One of a pair of side members that carry the first segment of a prosthetic finger. Distances run from the knuckle axis along the finger, and sideways from its middle.
- Knuckle: a 4.5 mm square shaft turns the plate. Its inner face lies 5.1 from the middle, beside a fixed gear housing that reaches 15.7 mm from the axis.
- Middle joint, at 46 mm: a 4 mm hinge pin; inner face 3.1 from the middle.
- Outside the plate at the knuckle come a washer and screw head, 1.9 mm together. The next finger's middle is 19 mm away.
- Load on each plate: 3.4 N m about the square and 305 N lengthwise from the hinge pin.
- A separate cover slides over the pair.
- Dry, indoors. Four per hand, 400 a year.

The finger must be 2 mm narrower each side at the middle joint than at the knuckle, so the plate needs a jog. I cut it from hard 301 strip, 1.5 mm thick, by laser, bend it, and broach the square to fit the shaft.

Hard strip cracks in tight bends. The jog therefore turns only 15 degrees, at an inside radius of 6 mm, four times the thickness. It starts at 16.4 mm, just beyond the gear housing.

The plate is 12 mm wide round the square and 7 mm along the rest. Taking the full 3.4 N m in the narrow part, 3400 / 12.25 mm3 = 278 MPa. The 305 N push, offset by the 2 mm jog, adds at most 260. Full hard strip yields at 965 or more.

Its outer face is 6.6 mm from the middle. With washer and head that makes 8.5, so neighbouring fingers keep 2 mm apart.

CAD program (build123d, mm):

```python
"""Finger plate."""

import math
from dataclasses import dataclass
from build123d import *

BUSH_PLAY = 0.05  # of a journal in a loose bush; less of it is left once that is pressed in


@dataclass(frozen=True)
class Drive:
    """A worm drive. The wheel turns about x, on a square shaft; the worm stands along z at y = -centres, with its motor below it."""

    module: float
    teeth: int
    shift: float
    face: float
    throat: float  # width of the band in which the flanks wrap the worm
    worm_d: float
    centres: float
    hub_d: float  # bore of the wheel's two bearings
    hub_play: float
    hub_half: float
    square: float
    square_play: float
    washer: tuple  # at each end of the shaft, ISO 7089: bore, outside and thickness
    thread: tuple  # from and to, along the worm
    collar: tuple  # likewise: it takes the thrust toward the nut
    shoulder: float  # takes the thrust toward the bush
    thrust: float  # height of the ball bearing at each of these two, if it has them
    tip_d: float
    journal_d: float
    journal_end: float
    bush: tuple  # flange diameter, flange thickness, seat diameter, length
    nut: tuple  # thread diameter and pitch
    nose_d: float
    nut_z: tuple  # start of the thread, mouth of the case, end of the bearing
    nut_relief: float  # width of the groove between its thread and its flange
    nut_slot: float  # width of the slot for the driver
    motor: tuple  # diameter, length, height of its face
    motor_nose: tuple  # thread diameter, pitch, length
    tang: tuple  # diameter, across flats, length

    @property
    def helix(self):
        return math.degrees(math.asin(self.module / self.worm_d))

    @property
    def lead(self):
        return round(math.pi * self.module / math.cos(math.radians(self.helix)), 3)

    @property
    def pitch_r(self):
        return self.module * self.teeth / math.cos(math.radians(self.helix)) / 2

    @property
    def wheel_r(self):
        return self.pitch_r + self.module * (1 + self.shift)

    @property
    def bore(self):
        return self.nut[0] - self.nut[1]

    @property
    def bush_z(self):
        return self.shoulder + self.thrust

    @property
    def bush_seat(self):
        return self.bush_z + self.bush[1]

    @property
    def nut_top(self):
        return self.collar[0] - self.thrust - END_PLAY

    @property
    def nut_seat(self):
        return self.nut_z[1] - SHIM_T

    @property
    def relief_r(self):
        return self.nut[0] / 2 - 0.7 * self.nut[1]

    @property
    def slot_depth(self):
        return 0.8 * self.nut_slot


END_PLAY = 0.02
SHIM_T = 0.2
DIGIT = Drive(module=0.5, teeth=24, shift=0.55, face=5, throat=3, worm_d=6, centres=9.3, hub_d=8, hub_play=BUSH_PLAY, hub_half=5.1, square=4.5, square_play=0.02, washer=(2.7, 6, 0.5),
              thread=(-2, 2.5), collar=(-4.4, -3.6), shoulder=2.5, thrust=0, tip_d=2.5, journal_d=4, journal_end=-10.1, bush=(5.4, 0.6, 4, 2.7),
              nut=(8, 0.75), nose_d=6, nut_z=(-6.8, -11.5, -8.5), nut_relief=1.3, nut_slot=1,
              motor=(10, 44, -13), motor_nose=(5.5, 0.5, 2.5), tang=(2, 1.2, 3))
FINGER_PITCH = 19
FINGERS = {  # knuckle axis x, y, z and the length of the first segment
    "index": (-1.5 * FINGER_PITCH, 21, 214, 46),
    "middle": (-0.5 * FINGER_PITCH, 24.5, 216, 52),
    "ring": (0.5 * FINGER_PITCH, 24.5, 213, 46),
    "little": (1.5 * FINGER_PITCH, 23.5, 212, 36),
}
CASE_W = 10
PLATE_T, PLATE_R, PLATE_END_R, JOG_Z, JOG_START, JOG_ANGLE, JOG_R = 1.5, 6, 3.5, 17, 16.4, 15, 6
HINGE_PIN_D = 4
LUG_W = 6
LUG_GAP = LUG_W / 2 + 0.1


def polar(r, angle):
    return r * math.cos(math.radians(angle)), r * math.sin(math.radians(angle))


def side_plane(x):
    """A sketch plane across the hinge axes: its own x and y are the part's y and z."""
    return Plane.YZ.offset(x)


def outline(points, mode=Mode.ADD):
    """A polygon in the sketch, whichever way round its points run."""
    turn = sum(a[0] * b[1] - a[1] * b[0] for a, b in zip(points, [*points[1:], points[0]]))
    return Polygon(*(points if turn > 0 else points[::-1]), align=None, mode=mode)


def rod(at, way, d, length):
    """A cylinder from a point along a direction: a hole or a boss."""
    return Solid.make_cylinder(d / 2, length, Plane(origin=at, z_dir=way))


def plate_sketch(length, grow=0):
    """Side view of a first segment's plate, about the knuckle axis."""
    with BuildSketch() as side:
        Circle(PLATE_R + grow)
        with Locations((0, length)):
            Circle(PLATE_END_R + grow)
        low, high = polar(PLATE_R + grow, 8), PLATE_END_R + grow
        outline([low, (high, JOG_Z - 3), (high, length), (-high, length), (-high, JOG_Z - 3), (-low[0], low[1])])
    return side.sketch


def jog():
    """Length of the slanted run between the plate's two bends."""
    angle = math.radians(JOG_ANGLE)
    return (DIGIT.hub_half - LUG_GAP - (2 * JOG_R + PLATE_T) * (1 - math.cos(angle))) / math.sin(angle)


length = FINGERS["index"][3]

with BuildLine() as middle:
    start = Line((DIGIT.hub_half + PLATE_T / 2, -PLATE_R - 1), (DIGIT.hub_half + PLATE_T / 2, JOG_START))
    inward = JernArc(start @ 1, start % 1, JOG_R + PLATE_T / 2, JOG_ANGLE)
    slant = PolarLine(inward @ 1, jog(), direction=inward % 1)
    outward = JernArc(slant @ 1, slant % 1, JOG_R + PLATE_T / 2, -JOG_ANGLE)
    Line(outward @ 1, ((outward @ 1).X, length + PLATE_END_R + 1))
edge = Face(Wire(middle.edges()).offset_2d(PLATE_T / 2))
side = side_plane(0) * plate_sketch(length)
with BuildPart() as plate:
    extrude(Plane.XZ * edge, amount=2 * PLATE_R, both=True)
    extrude(side, amount=CASE_W, both=True, mode=Mode.INTERSECT)
    Box(2 * CASE_W, DIGIT.square, DIGIT.square, mode=Mode.SUBTRACT)
    add(rod((0, 0, length), (1, 0, 0), HINGE_PIN_D, CASE_W), mode=Mode.SUBTRACT)

result = plate.part
```
